- Job: the bending layer of a two-link folded guide that keeps a small slider on a straight vertical path.
- Datum: the hinge line at the slider (foot). The second hinge line (knee) is 10.05 mm above it. There the guide turns 90° at mid-travel into an upper link 3.73 mm long.
- Stiffening skins, 6 mm wide, are bonded on both faces. They leave 0.7 mm free at the foot and end 0.7 mm each side of the knee line, where the film's round bend is 1.1 mm long. The lower skins have an opening 2.8 × 5.8 mm, centred 4.85 mm above the foot.
- The slider clamps 0.6 mm below the free foot. In the upper link this part butts against another film 1.94 mm past the knee.
- Lay-up pins of 0.4 mm stand 2.2 mm each side of the middle, 4.85 mm above the foot and 1.32 mm past the knee.
- Motion: slider ±1.41 mm at 25 Hz. Side force at the foot: 0.33 N.
- Dry indoor air; 20 a year.

The knee is the hard place. The upper link swings asin(1.41/3.73) = 22° each way, and with the lower link's tilt the knee bends about 24°. PET film springs back from about 1.2% strain and can be laser-cut and creased, so I use that.

At 0.036 mm thick, bending over the knee's 1.1 mm of free film (a quarter circle of 0.7 mm radius) strains the surface by 0.018 × 0.42/1.1 = 0.69%. The side force adds a moment of 0.33 × 10.05 = 3.3 N mm in the film's plane; over 0.036 × 6²/6 = 0.216 mm³ that is 15 MPa, or about 0.4%. The sum is near 1.1%, close under PET's 1.2%, and its life is still to be tested. Thicker film would bend worse, thinner film would stretch more.

The strip is 6 mm wide and is creased to 90° at the knee, so that it works evenly about mid-travel. Its opening matches the skins' and saves moving mass. Four 0.4 mm holes take the lay-up pins, which fix the free lengths.

CAD program (CadQuery, mm):

```python
"""Guide flexure, drawn with the foot's hinge line on the x axis and up along +y. The slider is 0.56 mm below mid-travel here, so the knee is folded 81 degrees, toward -z."""

from math import acos, atan2, cos, degrees, hypot, radians, sin, sqrt, tan
import cadquery as cq

SHEET = 0.15  # panels, frames and ribs
DOUBLE = 2 * SHEET
LAY_UP_D = 0.4
STROKE = 16  # wings above level
MOTOR_Z = 19.4
ROD_LENGTH = 7.4
BLADE_WIDTH = 4.8
POST_HEIGHT = 2.8
POST_HALF = BLADE_WIDTH / 2 + 0.1
PIVOT_Y, PIVOT_Z = 6.4, 18.7
LEVER = 2  # wing pivot to side link
LINK = 3.2
ARM_Y = 4.7
HALF_STROKE = 45
YOKE_X = POST_HALF + DOUBLE / 2
GUIDE_WIDTH = 6
GUIDE_LAP = 0.6
GUIDE_Z = 20.2
GUIDE_STILE = 1.6
GUIDE_FILM, GUIDE_GAPS = 0.036, (0.7, 1.4, 1.1)  # between the skins at foot, knee and end; the knee's is measured along both sides of its sharp corner, and the round bend is shorter
REAR = -8
BACK_IN = REAR + SHEET


def hinge(point, angle):
    """A flexure line along x through (y, z); the link leaves it along its own y."""
    normal = (0, -sin(radians(angle)), cos(radians(angle)))
    return cq.Workplane(cq.Plane(origin=(0, *point), xDir=(1, 0, 0), normal=normal))


def heading(a, b):
    return degrees(atan2(b[1] - a[1], b[0] - a[0]))


def step(point, length, angle):
    return (point[0] + length * cos(radians(angle)), point[1] + length * sin(radians(angle)))


def elbow(a, first, b, second):
    """Where links of these lengths from a and from b meet, left of the way from a to b."""
    d = hypot(b[0] - a[0], b[1] - a[1])
    return step(a, first, heading(a, b) + degrees(acos((first**2 + d**2 - second**2) / (2 * first * d))))


PIVOT = (PIVOT_Y, PIVOT_Z)


def link_ends(stroke):
    top = step(PIVOT, -LEVER, stroke)
    return top, (ARM_Y, top[1] - sqrt(LINK**2 - (top[0] - ARM_Y) ** 2))


LINK_TOP, LINK_FOOT = link_ends(STROKE)
MID_PLATFORM = MOTOR_Z - ROD_LENGTH - POST_HEIGHT
ARM_HEIGHT = (link_ends(HALF_STROKE)[1][1] + link_ends(-HALF_STROKE)[1][1]) / 2 - MID_PLATFORM
PLATFORM_Z = LINK_FOOT[1] - ARM_HEIGHT  # its upper face
GUIDE_AFT = YOKE_X + DOUBLE / 2 + SHEET + GUIDE_FILM / 2

# Foot, knee and end of the fold, in (distance aft, z); at mid-stroke its lower link is upright and its upper one level. Its two films butt inside the upper link.
rise, lap = GUIDE_LAP + GUIDE_GAPS[0] / 2, GUIDE_LAP + GUIDE_GAPS[2] / 2
foot, end = (GUIDE_AFT, PLATFORM_Z + rise), (-BACK_IN - lap, GUIDE_Z)
links = (GUIDE_Z - MID_PLATFORM - rise, end[0] - GUIDE_AFT)
knee = elbow(foot, links[0], end, links[1])
lower, upper = heading(foot, knee), heading(knee, end)
butt = links[1] / 2 + (GUIDE_GAPS[1] - GUIDE_GAPS[2]) / 4
lengths = (rise, links[0], butt)
folds = (lower - 90, upper - lower)


def pairs(x, y):
    return [(side * x, y) for side in (1, -1)]


def crease_radius(fold, gap):
    return gap / 2 / tan(radians(abs(fold)) / 2)


def fold_span(link):
    """From where to where a link of the fold has skins."""
    return GUIDE_GAPS[link] / 2, links[link] - GUIDE_GAPS[link + 1] / 2


def surface(side):
    """One face of the folded film: its start, three points on each bend, and its end."""
    points = [(-lengths[0], side)]
    at, angle = (0, 0), 0
    for fold, gap, length in zip(folds, GUIDE_GAPS, lengths[1:]):
        radius = crease_radius(fold, gap) * (1 if fold > 0 else -1)
        centre = step(step(at, -gap / 2, angle), radius, angle + 90)
        points += [step(centre, side - radius, angle + 90 + fold * k) for k in (0, 0.5, 1)]
        at, angle = step(at, length, angle + fold), angle + fold
    return points + [step(at, side, angle + 90)]


a, b = surface(GUIDE_FILM / 2), surface(-GUIDE_FILM / 2)
film = (
    cq.Workplane("YZ")
    .moveTo(*a[0])
    .lineTo(*a[1])
    .threePointArc(a[2], a[3])
    .lineTo(*a[4])
    .threePointArc(a[5], a[6])
    .lineTo(*a[7])
    .lineTo(*b[7])
    .lineTo(*b[6])
    .threePointArc(b[5], b[4])
    .lineTo(*b[3])
    .threePointArc(b[2], b[1])
    .lineTo(*b[0])
    .close()
    .extrude(GUIDE_WIDTH / 2, both=True)
)

lower_leaf = hinge((0, 0), folds[0])
upper_leaf = hinge(step((0, 0), links[0], folds[0]), sum(folds))
hole_x = (GUIDE_WIDTH - GUIDE_STILE) / 2

# A pair of holes in each link
for leaf, link, share in ((lower_leaf, 0, 0.5), (upper_leaf, 1, 0.25)):
    start, stop = fold_span(link)
    holes = (
        leaf.pushPoints(pairs(hole_x, start + (stop - start) * share))
        .circle(LAY_UP_D / 2)
        .extrude(GUIDE_FILM, both=True)
    )
    film = film.cut(holes)

# The window in the lower link
start, stop = fold_span(0)
window = (
    cq.Sketch()
    .push([(0, (start + stop) / 2)])
    .rect(GUIDE_WIDTH - 2 * GUIDE_STILE, stop - start - 2 * GUIDE_STILE)
    .reset()
    .vertices()
    .fillet(0.6)
)
result = film.cut(lower_leaf.placeSketch(window).extrude(GUIDE_FILM, both=True))
```
